At the rear right corner of a mower's battery bay, an upright must tie the bay's floor to the roof beam above. It stands on the floor sheet (datum), which ends under the post's middle and leaves the outer half of the foot open below; its rear face takes the sheet rear wall and its front face a 30 mm square sill lying on the floor, while the beam, 30 mm wide with corners of 3 mm radius, falls rearward at 10.8° with its underside 193.6 mm up at the post's middle. Two M6 screws for the side panel enter the outer face on its centreline, 15 and 115 mm up; the post's share of the bay's 17 kg is about 42 N at rest and several times that over bumps, the bay gets wet, and 400 posts are needed a year.

A load of tens of newtons would let almost any section pass. The neighbours settle it: a 30 mm square tube lies flush with the sill and the beam, and gives the rear wall and side panel flat faces to meet.

The wall is 1.5 mm, in S235. Its section is about 170 mm², so even 400 N in a jolt gives under 3 MPa.

The foot is sawn square and the top at 10.8°, so that the tube's front and rear walls close against the sloping beam. Its side walls lie under the beam's rounded corners, where a groove opens from 0.4 mm at the wall's inside to 3 mm at its outside; the weld has to fill it. Along its middle it is 193.6 mm long.

Two 9 mm holes in the outer wall take M6 rivet nuts, because the wall is too thin to tap. The lower one sits level with the sill's middle, so panel screws along the bottom run in one line. The post is powder coated with the frame.

The part in OpenSCAD (millimetres):

```openscad
// Right rear post, drawn lying down: X runs up from the floor at x = 0, Y points outward and Z to the front.

$fn = 96;

POST = 30;
POST_WALL = 1.5;
TUBE_R = 3;
RIVET_NUT_HOLE = 9;
REAR_X = 480;
FLOOR_Z = 292;
RIDGE_X = 20;
RIDGE_Z = 601;
REAR_PITCH = 10.8;
REAR_RUN = (REAR_X - RIDGE_X) / cos(REAR_PITCH);
TAIL_Z = RIDGE_Z - REAR_RUN * sin(REAR_PITCH);
PANEL_POST_SCREWS = [307, 407];

start = 0;
end = TAIL_Z - FLOOR_Z - POST / cos(REAR_PITCH) + POST / 2 * tan(REAR_PITCH);

module rounded_square(size, r) {
    offset(r = r)
        square(size - 2 * r, center = true);
}

module tube() {
    translate([start - POST, 0, 0])
        rotate([90, 0, 90])
            linear_extrude(height = end - start + 2 * POST)
                difference() {
                    rounded_square(POST, TUBE_R);
                    rounded_square(POST - 2 * POST_WALL, TUBE_R - POST_WALL);
                }
}

// Side view of the post: square at the floor, bevelled to the roof pitch at the top
module side_view() {
    rise = POST * tan(REAR_PITCH);
    rotate([90, 0, 0])
        linear_extrude(height = 2 * POST, center = true)
            polygon([
                [start, -POST],
                [end - rise, -POST],
                [end + rise, POST],
                [start, POST]
            ]);
}

difference() {
    intersection() {
        tube();
        side_view();
    }
    // Rivet nut holes, through the outer wall only
    for (z = PANEL_POST_SCREWS)
        translate([z - FLOOR_Z, 0, 0])
            rotate([-90, 0, 0])
                cylinder(d = RIVET_NUT_HOLE, h = POST);
}
```
